Two identical cameras sit on the vertical centre axis of a warehouse robot. One reads codes on the floor through a 76 mm hole in the base plate; the other looks up. Carry both.

Coordinates run from that axis, with z = 0 on the base plate's top. The cameras' flat backs lie at y = 44, each with two M4 threads at x = ±17, at heights of 74 and 134 mm. Each body is 44 mm high and weighs 220 g. The plate has M4 threads at x = ±22, y = 64.

Moving linkage passes on both sides from x = ±75, and a steel wall stands at y = 136. Position is worked out from the pictures, so the cameras must not sway when the robot crosses floor joints; count on 1 g sideways. 500 a year.

Mounting both cameras on one upright keeps them in line with each other, whatever the plate does. A simple angle is enough: 4 mm S235, laser cut, bent once, zinc plated.

The upright's front face lies at y = 44, against the cameras' backs. The foot runs 28 mm away from the axis, so it never covers the 76 mm hole. Two 4.5 mm holes in it match the plate's threads.

Height is 156 mm, level with the top of the upper camera's body. The width of 64 mm leaves 43 mm to the linkage on each side.

Stiffness matters more than strength. Both cameras weigh 4.3 N, at a mean height of 104 mm. At 1 g the upright bends by 4.3 × 104³ / (3 × 210,000 × 341) = 0.02 mm, far less than a camera can see at this distance.

Four 4.5 mm holes at the two heights take the cameras' screws, with a little play to square them up.

The part in CadQuery (millimetres):

```python
"""Camera bracket.

The origin lies on the base plate's top, at the middle of the upright's front face: the brief's x = 0, y = 44.
The foot runs toward -x, which is the brief's +y; y here is the brief's x. CAMERA_ZS counts from the ground.
"""

import cadquery as cq

BASE_Z, BASE_T = 30, 8  # ground clearance, base plate
FLOOR = BASE_Z + BASE_T  # the base plate's top
CLEARANCE = {3: 3.4, 4: 4.5, 5: 5.5, 6: 6.6, 8: 9, 10: 11}  # ISO 273, medium
BRACKET_T = 4
BRACKET_FOOT = 28
BRACKET_HOLE = 20
CAMERA_BRACKET_W, CAMERA_H, CAMERA_ZS = 64, 44, (112, 172)
SIDES = (-1, 1)

CAMERA_FEET = [(-BRACKET_HOLE, s * 22) for s in SIDES]
CAMERA_HOLES = [(-17, 0), (17, 0)]

height = CAMERA_ZS[1] + CAMERA_H / 2 - FLOOR

# The section of a sheet that is bent square; the inner radius is one thickness.
bracket = (
    cq.Workplane("XZ")
    .moveTo(-BRACKET_FOOT, 0)
    .lineTo(-2 * BRACKET_T, 0)
    .tangentArcPoint((0, 2 * BRACKET_T), relative=False)
    .lineTo(0, height)
    .lineTo(-BRACKET_T, height)
    .lineTo(-BRACKET_T, 2 * BRACKET_T)
    .tangentArcPoint((-2 * BRACKET_T, BRACKET_T), relative=False)
    .lineTo(-BRACKET_FOOT, BRACKET_T)
    .close()
    .extrude(CAMERA_BRACKET_W / 2, both=True)
)

foot_holes = cq.Workplane("XY").pushPoints(CAMERA_FEET).circle(CLEARANCE[4] / 2).extrude(BRACKET_T)
camera_holes = (
    cq.Workplane("YZ")
    .pushPoints([(x, z - FLOOR) for x, _ in CAMERA_HOLES for z in CAMERA_ZS])
    .circle(CLEARANCE[4] / 2)
    .extrude(-BRACKET_T)
)

result = bracket.cut(foot_holes).cut(camera_holes)
```
